- Job: the large emergency stop on the rear deck of a robotic mower. A slap anywhere on it must move a magnet toward two sensors below.
- Datum: floor of its well, on the centre. The well is 91 x 41 mm with 18.6 mm corners; its floor is 3 mm thick, and the deck lies about 17 mm above it.
- Travel: 6 mm down, then a firm stop. It must not lift out.
- Guide sleeve in the floor's middle: from 17 mm below to 12 mm above, bore tapering from 10.9 mm at the top to 10.2 at the bottom, 13.6 mm outside at its ends.
- Two 7.9 mm holes through the floor, 28 mm left and right.
- Return spring round the sleeve: 16.5 mm outside, 34 mm free, 0.47 N/mm. Full press about 10 N.
- Magnet 6 x 6 mm, its lower face 18 mm below the floor at rest.
- Sun, rain, 0 to 45 °C; must be seen at once. 20,000 a year.

The button has to be red for years in the sun, so it is moulded in ASA, coloured through. It is a 90 x 40 mm cap with 2.5 mm walls, 0.6 mm clear of the well at its floor. The top is a low dome 22 mm above the floor, so it stands about 5 mm proud of the deck and a flat hand finds it.

The skirt ends 6 mm above the floor; that gap is the travel, and the whole edge is the stop. The spring stands between floor and cap, 19.5 mm long, which gives 6.8 N at rest and 9.6 N pressed.

A hollow stem, 9.6 mm at its tip, runs in the sleeve with the same taper, so its play is still 0.4 mm across when pressed. A hit at one end then tilts the cap little, but in a sleeve moulded with the floor it could jam it. The sleeve is 29 mm long and ASA on dry ASA has a friction of about 0.5, so the stem would lock under a slap more than 29 / (2 x 0.5) = 29 mm from the centre, and the cap reaches 45 mm: its outer 16 mm at each end might not stop the mower. So the deck's designer is asked to make the sleeve a separate bush of PTFE-filled acetal, with the same bore, length and outside. At a friction of about 0.2 the stem locks only beyond 29 / (2 x 0.2) = 72.5 mm, well past the cap's end; a full press at that end takes about 9.6 / (1 - 45 / 72.5) = 25 N, which any slap gives.

The bush goes in from below through a 14.1 mm hole, so the spring, 14.5 mm inside, still stands on the floor. Its flange, 40 x 20 x 3 mm, lies under the floor and ends 2 mm short of the posts' 12 mm washers. Two 2.9 x 9.5 screws, 15 mm left and right, hold it in bosses 6 mm wide and 6 mm high on the floor, between spring and posts; the pressed cap clears them by 7.5 mm. The model below draws only the button. The magnet sits in a 6.1 mm pocket in the stem's end. Two posts pass the floor's holes and end level with its underside, where screws with wide washers keep the button in.

The part in FreeCAD (millimetres):

```python
"""Stop button. Origin on the ground under its centre, z up; the well's floor lies at STOP_FLOOR."""

import math
import FreeCAD as App
import Part
from FreeCAD import Vector

WALL = 3
THIN = 2.5
SIDES = (1, -1)
MID_PILOT = 2.8
MID_BOSS = 7
STOP_W = 90
STOP_L = 40
STOP_R = 18
STOP_TOP = 265
STOP_TRAVEL = 6
STOP_CROWN = (13, 8)  # its top rounds off over this width and height
STOP_FLOOR = 243
STOP_POST_X = 28
STOP_MAGNET_Z = 225
STOP_STEM_D = 9.6  # needs a bush of PTFE-filled acetal in the deck; in a sleeve of ASA it can jam


def tan(degrees):
    return math.tan(math.radians(degrees))


def outline(w, l, r, z=0, inset=0):
    """A rounded rectangle about the origin at height z, anticlockwise, moved inward by inset."""
    x, y, r = w / 2 - inset, l / 2 - inset, r - inset
    m = r * (1 - math.sqrt(0.5))
    bends = [
        [(x - r, -y), (x - m, m - y), (x, r - y)],
        [(x, y - r), (x - m, y - m), (x - r, y)],
        [(r - x, y), (m - x, y - m), (-x, y - r)],
        [(-x, r - y), (m - x, m - y), (r - x, -y)],
    ]
    bends = [[Vector(px, py, z) for px, py in bend] for bend in bends]
    edges = []
    for bend, following in zip(bends, bends[1:] + bends[:1]):
        edges.append(Part.Arc(*bend).toShape())
        edges.append(Part.LineSegment(bend[2], following[0]).toShape())
    return Part.Wire(edges)


def boss(d, z0, z1, at=(0, 0), draft=0.75):
    """A drafted round boss that hangs from z0 and is d across at its tip z1."""
    height = z0 - z1
    return Part.makeCone(d / 2, d / 2 + height * tan(draft), height, Vector(*at, z1))


def cored(d, mouth, end, at=(0, 0)):
    """A moulded hole with the draft of its pin; it is d across half way up."""
    flare = (end - mouth) * tan(0.55) / 2
    return Part.makeCone(d / 2 + flare, d / 2 - flare, end - mouth, Vector(*at, mouth))


def magnet_pocket(z, top):
    """The seat of a magnet 6 x 6 in the lower end of a stem, and the core behind it."""
    seat = Part.makeCylinder(3.05, 7, Vector(0, 0, z - 1))
    core = Part.makeCone(2.6, 2.2, top - z - 6, Vector(0, 0, z + 6))
    return seat.fuse(core)


def stop_form(inset=0):
    edge = (STOP_W, STOP_L, STOP_R)
    wide, high = STOP_CROWN[0] - 1.8 * inset, STOP_CROWN[1] - inset
    foot = outline(*edge, STOP_FLOOR + STOP_TRAVEL - inset, inset)
    crown = [
        outline(*edge, STOP_TOP - STOP_CROWN[1] + high * math.sin(a), inset + 0.2 + wide * (1 - math.cos(a)))
        for a in map(math.radians, (0, 25, 50, 70, 90))
    ]
    side = Part.makeLoft([foot, crown[0]], False, True)
    top = Part.makeLoft(crown, False, False, False, 8)
    skin = Part.makeCompound([Part.Face(foot)] + side.Faces + top.Faces + [Part.Face(crown[-1])])
    skin.sewShape()
    return Part.Solid(skin.Shells[0])


button = stop_form().cut(stop_form(THIN))

# Guide posts and the magnet's stem
posts = [boss(MID_BOSS, STOP_TOP - 1, STOP_FLOOR - WALL, (s * STOP_POST_X, 0), 0.55) for s in SIDES]
stem = boss(STOP_STEM_D, STOP_TOP - 1, STOP_MAGNET_Z)
button = button.fuse(posts + [stem])

pilots = [cored(MID_PILOT - 0.1, STOP_FLOOR - 4, STOP_TOP - THIN, (s * STOP_POST_X, 0)) for s in SIDES]
button = button.cut(pilots + [magnet_pocket(STOP_MAGNET_Z, STOP_TOP - THIN)])

result = button
Part.show(result)
```
